This shell covers a drone's avionics and keeps rain out, with foam at its edges. Datum: x from the mid-plane, y aft from the face's lower edge, z up from the lower rim. The face leans back 5°, and the shell lifts off along it.

- Chin tray below z 0. Hood, 129 wide, on z 148; between them in front, a tongue of the face rises to z 169, half-width 46 falling to 35.
- Frame behind: a plane through y 98.6 at z 0, leaning back 15°. The flanks are 127 apart at z 0. Screws 2.9 each side at (y 91, z 41) and (97, 66).
- Hood screws 2.9 at z 141: x ±58.7, y 48; and on the flanks, y 113.
- Gimbal bracket, half of the gimbal's 14 N, 70 ahead of the face: M4 at x ±25, z 22. Camera, 12 mm: z 160.
- Fixed beams and leads pass each flank at y 13–37, z 0–46.
- Radars: y 79, z 118, window 34 × 38. Air enters and leaves at the front corners, z 62–143.

10,000 a year.

The shell must come off past two beams that stay on the aircraft. So their openings are notches that run out through the lower rim, and the shell is open below and behind.

I mould it in PA6-GF30, 2.2 mm thick. The gimbal bracket hangs on its face. It carries the front half of the gimbal's 14 N, and the chin tray the rest. These 7 N act 70 mm ahead, which makes 0.5 N m, and it bears on the face 8 mm below its two M4 bolts, so each draws at about 30 N. That is still a light load: even if only 20 mm of the face's width bends at each bolt, it sees about 15 MPa, where moist PA6-GF30 bears some 100. The flanks close in by 0.6° toward the top for draft. Slides form the openings in flanks and face, and the four holes for the hood's screws are drilled afterwards, since they point four ways.

At the top the wall turns inward as a ledge on each side and leaves an opening 92 mm wide. The hood's four tabs pass through the ledge, and leads can be plugged through the opening. Outside, a lip follows the hood's wider rim and gives its foam a seat; it stands out 2 mm on the flanks and up to 12 mm at the front corners, and the slides reach in below it. Two air openings lie in each front corner, inside one raised rim. A shallow groove crosses the face at z 59.

The part in FreeCAD (millimetres):

```python
"""Nose shell, in the aircraft's axes: the brief's datum lies at y -201, z 268."""

import math
import FreeCAD as App
import Part
from FreeCAD import Vector

WALL = 2.2  # moulded covers
DRAFT = 1.0
FAR = 500  # beyond every piece
SEAL_GAP = 0.7
BAY_PITCH, BAY_ORIGIN = 15, (0, 40, 252)
BAY_DRAFT = 0.6
BULKHEAD_Y = -142
SEAM_Y = BULKHEAD_Y + 0.3
NOSE_SCREWS = [(-160, 16), (-160, 42)]
NOSE_Y = -201
NOSE_BOTTOM = 268
NOSE_LEAN = 5
NOSE_FACE = 42
NOSE_SIDE = 63.5
NOSE_FACET = 25
FACE_SEAM = 327
HOOD_SEAM, HOOD_BROW, HOOD_TOP, HOOD_REAR, HOOD_SIDE = 416, 437, 441, -59.5, 64.5
HOOD_SCREW_Z, HOOD_SCREW_Y, HOOD_SCREW_ALONG, HOOD_TAB, HOOD_PLAY = 409, -88, 39.4, (5, 7), 0.4  # one on each flank and one on each corner
VENTS = [[(7, 330), (28, 334), (28, 371), (7, 366)], [(7, 370), (28, 375), (28, 411), (7, 411)]]  # behind the nose's face, height
PILOT_CAMERA_Z, BEZEL, CAMERA_D, RADOME_AT, RADOME_SIZE = 428.5, (23, 1), 12, (-122, 386), (42, 46, 4)
CAMERA_PIN = Vector(-CAMERA_D / 2 - 0.7, 0, 0)  # sets a camera's roll
BRACKET_BOLT_X = 25
BRACKET_BOLT_Z = 290

X, Y, Z = Vector(1, 0, 0), Vector(0, 1, 0), Vector(0, 0, 1)
XZ = App.Placement(Vector(), App.Rotation(X, 90))
YZ = App.Placement(Vector(), App.Rotation(Y, Z, X))


def tan(degrees):
    return math.tan(math.radians(degrees))


def polar(r, degrees):
    return r * math.cos(math.radians(degrees)), r * math.sin(math.radians(degrees))


def placed(place, shape):
    return shape.transformed(place.toMatrix())


def other_side(place):
    """The same place on the other side of the aircraft, with its y turned round."""
    origin, x, z = (Vector(-v.x, v.y, v.z) for v in (place.Base, place.Rotation.multVec(X), place.Rotation.multVec(Z)))
    return App.Placement(origin, App.Rotation(x, z.cross(x), z))


def both_sides(place):
    return [place, other_side(place)]


def nose_y(z):
    return NOSE_Y + (z - NOSE_BOTTOM) * tan(NOSE_LEAN)


def nose_x(z):
    return NOSE_SIDE - (z - NOSE_BOTTOM) * tan(BAY_DRAFT)


def on_nose(x, z):
    """On the nose's face, z pointing forward."""
    return App.Placement(Vector(x, nose_y(z), z), App.Rotation(X, 90 - NOSE_LEAN))


def on_facet(along, z):
    """On the nose's corner, z pointing outward and x upward."""
    back, up = Vector(*polar(1, 90 - NOSE_FACET), 0), Vector(0, tan(NOSE_LEAN), 1)
    out = back.cross(up)
    return App.Placement(Vector(NOSE_FACE, nose_y(z), z) + back * along, App.Rotation(up, out.cross(up), out))


def on_flank(y, z):
    """On the nose's side, z pointing outward and x upward."""
    return App.Placement(Vector(nose_x(z), y, z), App.Rotation(Y, 90 - BAY_DRAFT) * App.Rotation(Z, 180))


BAY = App.Placement(Vector(*BAY_ORIGIN), App.Rotation(X, -BAY_PITCH))
HOOD_SCREWS = [*both_sides(on_facet(HOOD_SCREW_ALONG, HOOD_SCREW_Z)), *both_sides(on_flank(HOOD_SCREW_Y, HOOD_SCREW_Z))]


def whole(half):
    """An outline from its half at +x, which runs from front to back."""
    return [*half, *((-p[0], *p[1:]) for p in reversed(half))]


def box_plan(x0, x1, y0, y1, r=0):
    return [(x0, y0, r), (x1, y0, r), (x1, y1, r), (x0, y1, r)]


def centred(w, h, r=0, at=(0, 0)):
    return box_plan(at[0] - w / 2, at[0] + w / 2, at[1] - h / 2, at[1] + h / 2, r)


def corners(points):
    """Each corner with its radius and the ways into and out of it."""
    spots = [Vector(p[0], p[1], 0) for p in points]
    return [(b, p[2] if len(p) > 2 else 0, (b - a).normalize(), (c - b).normalize())
            for a, b, c, p in zip(spots[-1:] + spots[:-1], spots, spots[1:] + spots[:1], points)]


def inset(points, by):
    out = []
    for at, r, a, b in corners(points):
        to = at + Vector(-a.y - b.y, a.x + b.x, 0) * (by / (1 + a.dot(b)))
        out.append((to.x, to.y, r and max(r - by * math.copysign(1, a.cross(b).z), 0.3)))
    return out


def ring(points, z=0):
    edges, ends, up = [], [], Vector(0, 0, z)
    for at, r, a, b in corners(points):
        half = math.acos(max(-1, min(1, a.dot(b)))) / 2
        start = up + at - a * (r * math.tan(half))
        end = up + at + b * (r * math.tan(half))
        middle = up + at + (b - a).normalize() * (r / math.cos(half) - r) if r else None
        ends.append((start, middle, end))
    for (start, middle, end), following in zip(ends, ends[1:] + ends[:1]):
        if middle is not None:
            edges.append(Part.Arc(start, middle, end).toShape())
        edges.append(Part.LineSegment(end, following[0]).toShape())
    return Part.Wire(edges)


def stack(*levels):
    """A solid ruled through (outline, z) levels."""
    return Part.makeLoft([ring(points, z) for points, z in levels], True, True)


def prism(points, z0, z1, draft=0):
    """The outline at z0, narrowing by the draft toward z1."""
    if not draft:
        return Part.Face(ring(points, z0)).extrude(Vector(0, 0, z1 - z0))
    return stack((points, z0), (inset(points, abs(z1 - z0) * tan(draft)), z1))


def nose_plan(z, back=0):
    front, side = nose_y(z), nose_x(z)
    return whole([(NOSE_FACE, front, 9), (side, front + (side - NOSE_FACE) / tan(NOSE_FACET), 25), (side, back)])


def nose_body(wall=0, low=NOSE_BOTTOM, high=HOOD_TOP):
    return stack(*((inset(nose_plan(z, 2 * wall), wall), z) for z in (low, high)))


def brow():
    """The tongue of the nose's face that rises into the hood."""
    return placed(XZ, prism(whole([(46, HOOD_SEAM - 1), (35, HOOD_BROW, 4)]), -nose_y(HOOD_SEAM) - 8, -NOSE_Y + 10))


def hood_plan(z):
    return whole([(41, nose_y(z), 7), (HOOD_SIDE, nose_y(z) + 17, 9), (HOOD_SIDE, HOOD_REAR - (z - HOOD_SEAM) * tan(2), 9)])


def nose_room():
    room = nose_body(WALL, NOSE_BOTTOM - 5, HOOD_SEAM - WALL)
    upper = nose_body(WALL, NOSE_BOTTOM - 5, HOOD_TOP + 5).common(
        prism(box_plan(-46, 46, -FAR / 2, 0), HOOD_SEAM - WALL - 1, HOOD_TOP + 5, DRAFT))
    return room.fuse(upper).removeSplitter()


def vent_plans():
    return [[(nose_y(z) + back, z, 2) for back, z in vent] for vent in VENTS]


PILOT_CAMERA = on_nose(0, PILOT_CAMERA_Z) * App.Placement(Vector(0, 0, BEZEL[1]), App.Rotation(Z, 90))


def pilot_camera_hole():
    axis = App.Placement(PILOT_CAMERA.Base, App.Rotation(X, 90) * App.Rotation(Z, 90))
    top, down = Vector(0, 0, 2), Vector(0, 0, -1)
    return [placed(axis, Part.makeCylinder((CAMERA_D + 0.5) / 2, 7, top, down)),
            placed(axis, Part.makeCylinder(1.8 / 2, 7, top + CAMERA_PIN, down))]


def hood_tabs(play=0):
    """They hang from the hood inside the nose's wall, and take its screws."""
    outline = inset(box_plan(-WALL - HOOD_PLAY - HOOD_TAB[0], -WALL - HOOD_PLAY, -HOOD_TAB[1] / 2, HOOD_TAB[1] / 2, 1), -play)
    tabs = []
    for p in HOOD_SCREWS:
        out = p.Rotation.multVec(Z)
        out = Vector(out.x, out.y, 0).normalize()
        upright = App.Placement(Vector(p.Base.x, p.Base.y, 0), App.Rotation(out, Z.cross(out), Z))
        tabs.append(placed(upright, prism(outline, HOOD_SCREW_Z - 4, HOOD_TOP, -BAY_DRAFT)))
    return tabs


def bracket_bolt_holes():
    return [Part.makeCylinder(4.5 / 2, 6, Vector(s * BRACKET_BOLT_X, nose_y(BRACKET_BOLT_Z) - 2, BRACKET_BOLT_Z + 0.1), Y) for s in (1, -1)]


def lug_notch():
    """Where a fixed beam and its leads leave the nose, seen from the side."""
    return [(-188.5, NOSE_BOTTOM - 1), (-164, NOSE_BOTTOM - 1), (-164.6, 314.2, 1.5), (-188, 314.2, 1.5)]


def nose_holes():
    depth = WALL + 0.2
    return [placed(p, Part.makeCylinder(3.2 / 2, depth + 1, Vector(0, 0, -depth))) for p in HOOD_SCREWS]


def vent_frames():
    """The raised rim round the vents of one corner."""
    low, high = vent_plans()
    rim = placed(YZ, prism(inset([low[0], low[1], high[2], high[3]], -2.4), NOSE_FACE - 3, NOSE_SIDE, DRAFT))
    return rim.common(placed(on_facet(18, 370), Part.makeBox(120, 44, 1.7, Vector(-60, -22, -1))))


def side_openings(s):
    """The vents, lug notch, radome window and screw holes of one side."""
    outside, inside = s * (NOSE_SIDE + 2), s * (NOSE_FACE - 1)
    cuts = [placed(YZ, prism(inset(p, -0.4), outside, inside, DRAFT)) for p in vent_plans()]
    cuts.append(placed(YZ, prism(inset(lug_notch(), -0.3), outside, inside, DRAFT)))
    cuts.append(placed(YZ, prism(centred(RADOME_SIZE[0] - 8, RADOME_SIZE[1] - 8, 3, RADOME_AT), outside, s * 55)))
    cuts += [placed(BAY, Part.makeCylinder(3.2 / 2, NOSE_SIDE + 2 - 55, Vector(s * 55, y, z), Vector(s, 0, 0))) for y, z in NOSE_SCREWS]
    return cuts


def nose_moulding():
    shell = nose_body(high=HOOD_SEAM)
    shell = shell.fuse(nose_body().common(brow())).removeSplitter()

    bezel_r, bezel_h = (BEZEL[0] + 2) / 2, BEZEL[1] + 1
    bezel = placed(PILOT_CAMERA, Part.makeCone(bezel_r, bezel_r - bezel_h * tan(50), bezel_h, Vector(0, 0, -bezel_h)))
    bezel = bezel.common(Part.makeBox(40, FAR / 2, HOOD_BROW - HOOD_SEAM + 9, Vector(-20, -FAR / 2, HOOD_SEAM - 9)))
    shell = shell.fuse(bezel).removeSplitter()

    frames = vent_frames()
    shell = shell.fuse([frames, frames.mirror(Vector(), X)]).removeSplitter()

    ledge = prism(inset(hood_plan(HOOD_SEAM), 0.3), HOOD_SEAM, HOOD_SEAM - 4)
    under = whole([(40, HOOD_SEAM - 3), (HOOD_SIDE + 1, HOOD_SEAM - 1.6), (HOOD_SIDE + 1, HOOD_SEAM)])
    ledge = ledge.common(placed(XZ, prism(under, 0, -NOSE_Y)))
    shell = shell.fuse(ledge).removeSplitter()

    shell = shell.cut(nose_room())
    bay_y = SEAM_Y - SEAL_GAP
    shell = shell.cut(placed(BAY, Part.makeBox(160, FAR / 2 - bay_y, 300, Vector(-80, bay_y, -100))))
    for s in (1, -1):
        shell = shell.cut(side_openings(s))
    shell = shell.cut([*pilot_camera_hole(), *bracket_bolt_holes()])
    groove = prism([(0, -0.3), (1, 0.7), (-1, 0.7)], -NOSE_FACE, NOSE_FACE)
    shell = shell.cut(placed(on_nose(0, FACE_SEAM) * YZ, groove))  # the seam across its face
    inside = nose_body(WALL)
    return shell.cut([tab.common(inside) for tab in hood_tabs(0.3)])


shell = nose_moulding().cut(nose_holes())

result = shell.removeSplitter()
Part.show(result)
```
